- The builder uses these to set an underwater vehicle's buoyancy, once, in steps of no more than 20 g. Ten together should give at least 150 g.
- They stack in two kinds of place inside dry, sealed tubes. One is a round pocket 31 mm across, on an M6 screw along its axis.
- The other is an upright M6 rod in a level tube of 40.8 mm bore. There the lowest weight lies flat, 13.3 mm below the tube's axis, and three must fit with a 5.2 mm nut under the rod's top, 18.6 mm above that seat.
- The air is damp, and a leak may let in sea water.
- 1,000 a year.

One shape has to serve both places, so it is a disc with a hole in the middle. The level tube sets its diameter: 13.3 mm below the axis, a 40.8 mm bore is 2 x √(20.4² - 13.3²) = 30.9 mm wide. A 30 mm disc lies flat there, and also drops into the 31 mm pocket.

Stainless 316 is dense and survives a leak. At 3.04 mm thick, with a 6.6 mm hole for the M6, a disc weighs 16 g, and ten weigh 160 g. Three discs and the nut stand 14.3 mm high under the 18.6 mm of rod, which leaves room for a fourth.

The discs are laser-cut from plate and tumbled, so that no sharp edge can cut a lead beside them. Nothing else about them needs machining.

The part in build123d (millimetres):

```python
"""Trim weight."""

from build123d import *

CLEAR = {2: 2.4, 2.5: 2.9, 3: 3.4, 4: 4.5, 6: 6.6}  # ISO 273 clearance holes
WEIGHT_D, WEIGHT_T = 30, 3.04
ON_BASE = (Align.CENTER, Align.CENTER, Align.MIN)


def rod(d, z0, z1, mode=Mode.ADD):
    with Locations((0, 0, z0)):
        Cylinder(d / 2, z1 - z0, align=ON_BASE, mode=mode)


def bore(d, z0, z1):
    rod(d, z0, z1, Mode.SUBTRACT)


with BuildPart() as weight:
    rod(WEIGHT_D, 0, WEIGHT_T)
    bore(CLEAR[6], 0, WEIGHT_T)

result = weight.part
```
